Datum: x = y = 0 on the core's centre leg, z = 0 on the panel.
- Job: carries a 220 V magnet coil of 2,250 turns of 0.236 mm wire, and its two screw terminals.
- Core: centre leg 22 (x) × 20 (y), rising from the core's back at z = 20.8. Outer legs begin at y = ±23.
- The armature's centre leg enters from above; its back comes down to z = 45.8.
- Housing ribs press down at z = 45, x = ±14.6 to ±34, y ≈ ±9.5. Up to 62 N passes from the core's back to these ribs.
- Two return springs, 11.2 mm inside, stand on z = 45 at x = ±24.
- Terminals: brass strips 7.6 × 1.5 mm lying on z = 45 at x = 39.6, necked to 4 mm from y = ±42.4 to ±45.4, M3.5 screws at y = ±49, collar 5 mm. A drop-in guard, held down by the housings above it, needs ear slots, open at the top, at y = ±41 to ±43.5, z = 52.5 to 54.
- The way out is 12.6 mm wide, through walls at y = ±44, above z = 43.
- Hot coil; 100,000 a year.

The coil runs hot and the terminals have to stay in place, so the bobbin is glass-filled V0 polyester, which is stable in heat and damp. Side cores form the winding space.

The tube is 25.4 × 23.4 mm outside. Its bore clears the leg by 0.45 mm a side at the top and 0.2 mm at the bottom, which is its draft. The flanges stand 19.9 mm apart. With a 9.6 mm build, the wire fills 2,250 × π/4 × 0.236² / (19.9 × 9.6) = 52% of the space, a fill that a machine can wind. Flanges end at y = ±22.4 to pass between the outer legs.

The upper flange runs out to x = ±33.4, under the housing's ribs, so bobbin and core are held down together. Posts 10.7 mm across keep the return springs upright.

Arms from this flange carry both terminals, so a coil change needs no rewiring inside. Each ends in a hollow pocket with room for the screw's tip. Slots 1.8 mm wide bring the leads up.

The part in build123d (millimetres):

```python
"""Bobbin."""

from math import radians, tan
from build123d import *

DRAFT, WALL, PLAY = 0.6, 2.2, 0.3
BOTH = (-1, 1)
HALF_W = 36.5
SPLIT = 54
BODY_Y = 44
PLATE_T = 1.5
RAIL_Z = 3.6
BASE_Z = RAIL_Z + PLATE_T
STACK = 22
TONGUE = 20
LEG = 11
CUSHION = (14, 5, 3)
SQUEEZE = 0.5
CORE_Z = BASE_Z + WALL + CUSHION[2] - SQUEEZE
BOBBIN_Z, FLANGE_Z, FLANGE_T, FLANGE_Y, TUBE = CORE_Z + LEG, 45, 2, 22.4, (25.4, 23.4)
BUILD = 9.6
LEAD_Y = 12.7
COIL_Z = (BOBBIN_Z + FLANGE_T, FLANGE_Z - FLANGE_T - PLAY)
RETURN_X = 24
COIL_X, COIL_Y = HALF_W + 3.1, 49
POCKET_W, POCKET_END, POCKET_Z, EAR_Y = 12, 54.3, 27, (41, 43.5)
BEAM_X = 33.4
GUARD_T = 1.5
NO_Y = 32.3
STRIP_T = 1.5
NECK_W = 4
NECK_Y = (25.7, 28.7)
CONTROL_D = 3.5
COLLAR_D = CONTROL_D + STRIP_T


def pm(half, about=0):
    return about - half, about + half


class Block(BasePartObject):
    """A moulded wall, rib or pocket. It narrows by the draft from the first to the second value along the pull."""

    def __init__(self, x, y, z, pull="z", r=0, mode=Mode.ADD):
        plane, u, v, span = {"x": (Plane.YZ, y, z, x), "y": (Plane.ZX, z, x, y), "z": (Plane.XY, x, y, z)}[pull]
        root = Face.make_rect(abs(u[1] - u[0]), abs(v[1] - v[0]))
        root = root.fillet_2d(r, root.vertices()) if r else root
        solid = Solid.extrude_taper(root, (0, 0, abs(span[1] - span[0])), DRAFT)
        place = Location((sum(u) / 2, sum(v) / 2, span[0]), (0 if span[1] > span[0] else 180, 0, 0))
        super().__init__(plane.location * place * solid, mode=mode)


class Peg(BasePartObject):
    """A moulded boss or hole along z, of diameter d at the first level."""

    def __init__(self, d, z, mode=Mode.ADD):
        height = abs(z[1] - z[0])
        root = Plane((0, 0, z[0]), x_dir=(1, 0, 0), z_dir=(0, 0, z[1] - z[0]))
        super().__init__(Solid.make_cone(d / 2, d / 2 - height * tan(radians(DRAFT)), height, root), mode=mode)


def lead_slots():
    return [Block((TUBE[0] / 2 + PLAY, RETURN_X), pm(0.9, s * LEAD_Y), (FLANGE_Z, COIL_Z[1]), mode=Mode.PRIVATE) for s in BOTH]


under, half, cheek = FLANGE_Z - FLANGE_T, POCKET_W / 2, TUBE[0] / 2 + BUILD + 0.8
neck = [y + COIL_Y - NO_Y for y in NECK_Y]
with BuildPart() as bobbin:
    Block(pm(TUBE[0] / 2), (0, TUBE[1] / 2), (BOBBIN_Z + 1, under + 1), "y")
    fillet(bobbin.faces().sort_by(Axis.Y)[-1].edges().filter_by(Axis.Z), 1.5)
    Block(pm(cheek), (0, FLANGE_Y), (BOBBIN_Z, COIL_Z[0]), "y")
    Block(pm(cheek + 1.3), (0, FLANGE_Y - 0.4), (COIL_Z[1], under + 1), "y")
    Block(pm(BEAM_X), (-1, FLANGE_Y), (FLANGE_Z, under))
    Block((COIL_X - half - 4, COIL_X + half), (FLANGE_Y - 3, BODY_Y - 6), (FLANGE_Z, under))  # arm to the coil terminal
    with Locations((COIL_X, 0)):
        Block(pm(half), (BODY_Y - 7, POCKET_END), (FLANGE_Z, under))
        Block(pm(half), (BODY_Y + PLAY, POCKET_END), (FLANGE_Z, POCKET_Z))
        Block(pm(half - 2), (BODY_Y + PLAY + 1.8, POCKET_END - 1.8), (POCKET_Z, under), mode=Mode.SUBTRACT)
        for s in BOTH:
            Block((s * (half - 2), s * half), (BODY_Y - 5.5, POCKET_END), (FLANGE_Z, SPLIT))
            Block((s * (NECK_W / 2 + 0.2), s * (half - 1)), (neck[0] + 0.2, neck[1] - 0.2), (FLANGE_Z, SPLIT - GUARD_T))
        Block(pm(half + 1), (EAR_Y[0] - 0.2, EAR_Y[1] + 0.2), (SPLIT, SPLIT - GUARD_T), mode=Mode.SUBTRACT)
        with Locations((0, COIL_Y)):
            Peg(COLLAR_D + PLAY, (under, FLANGE_Z), mode=Mode.SUBTRACT)
    mirror(about=Plane.XZ)
    Block(pm(STACK / 2 + 0.45), pm(TONGUE / 2 + 0.45), (FLANGE_Z, BOBBIN_Z), mode=Mode.SUBTRACT)
    add(lead_slots(), mode=Mode.SUBTRACT)
    with Locations(*[(s * RETURN_X, 0) for s in BOTH]):  # posts stand the return springs upright
        Peg(10.7, (FLANGE_Z, FLANGE_Z + 10))
        Peg(7.4, (FLANGE_Z + 10, FLANGE_Z - 0.4), mode=Mode.SUBTRACT)

result = bobbin.part
```
